- Front wheel that a rubber track runs round and is tensioned by.
- The track's inner face bends to a 104 mm radius. Its steel-cored guide lugs stand in two rows with 28 mm between them, and the wheel runs in that gap.
- The wheel turns in a fork 71 mm wide inside. Each side needs 3 mm for a 2 mm rotating-seal shield.
- It carries two 6206 bearings (30 × 62 × 16), inner rings 17 mm apart on a fixed axle, with a 62 × 7 mm mud seal outside each.
- Radial load 11 kN when the track stalls; slow, endless rotation both ways.
- Sand and sludge, 10 m deep.
- 120 needed a year.

Everything here is round, so I turn it from C45, which stands rubbing by the lugs better than mild steel.

The rim is 208 mm across and 22 wide, leaving 3 mm to the lugs on each side. The hub is 65 mm wide, which leaves the shields their 3 mm in the fork. From each end a 61.98 mm seat runs 24 mm deep and takes bearing and seal in one bore, with 1 mm to spare. The outer rings are a light press fit and stop on shoulders where the bore narrows to 56 mm. The 80 mm hub leaves 9 mm of wall round them.

Between hub and rim the disc is turned down to a 10 mm web. That takes off about 1.5 kg and leaves a rim 20 mm deep.

The part in CadQuery (millimetres):

```python
"""Idler."""

import cadquery as cq

SIDES = (-1, 1)
LEAD_IN = 0.8
BEARING_GRIP = 0.02


class Hub:
    """What a wheel turns on: its bearings and seals, the width of its fork, and the bolts in its axle's ends."""

    def __init__(self, bearing, seal, span, bolt):
        self.bearing = bearing
        self.seal = seal
        self.span = span
        self.bolt = bolt

    @property
    def half(self):
        return self.span / 2 - WHEEL_END_GAP

    @property
    def seat(self):
        return self.bearing[2] + self.seal[2] + 1


WHEEL_R = 104
RIM_W = 22
IDLER_WEB_D, IDLER_WEB_W, IDLER_HUB_D, IDLER_STEP = 168, 10, 80, 3
WHEEL_END_GAP = 3
YOKE_INSIDE = 71
IDLER_HUB = Hub((30, 62, 16), (40, 62, 7), YOKE_INSIDE, 16)  # 6206: the two stand 22 kN, and a stalled track puts 11 on them


def wheel_bore(hub):
    seat_d = hub.bearing[1] - BEARING_GRIP
    bore = cq.Workplane("XY").cylinder(2 * hub.half, (hub.bearing[1] - 6) / 2)
    for s in SIDES:
        seat = (
            cq.Workplane("XY")
            .workplane(offset=s * (hub.half - hub.seat))
            .circle(seat_d / 2)
            .extrude(s * hub.seat)
        )
        bore = bore.union(seat)
    return bore


def idler_blank():
    rim = cq.Workplane("XY").cylinder(RIM_W, WHEEL_R).edges("%CIRCLE").chamfer(LEAD_IN)
    return (
        cq.Workplane("XY")
        .cylinder(2 * IDLER_HUB.half, IDLER_HUB_D / 2)
        .union(rim)
        .cut(wheel_bore(IDLER_HUB))
        .faces("<Z or >Z").edges().chamfer(LEAD_IN)
        .edges(cq.selectors.RadiusNthSelector(0)).chamfer(LEAD_IN)
    )


result = idler_blank()
for s in SIDES:
    recess = (
        cq.Workplane("XY")
        .workplane(offset=s * IDLER_WEB_W / 2)
        .circle(IDLER_WEB_D / 2)
        .circle(IDLER_HUB_D / 2 + IDLER_STEP)
        .extrude(s * RIM_W)
    )
    result = result.cut(recess)
```
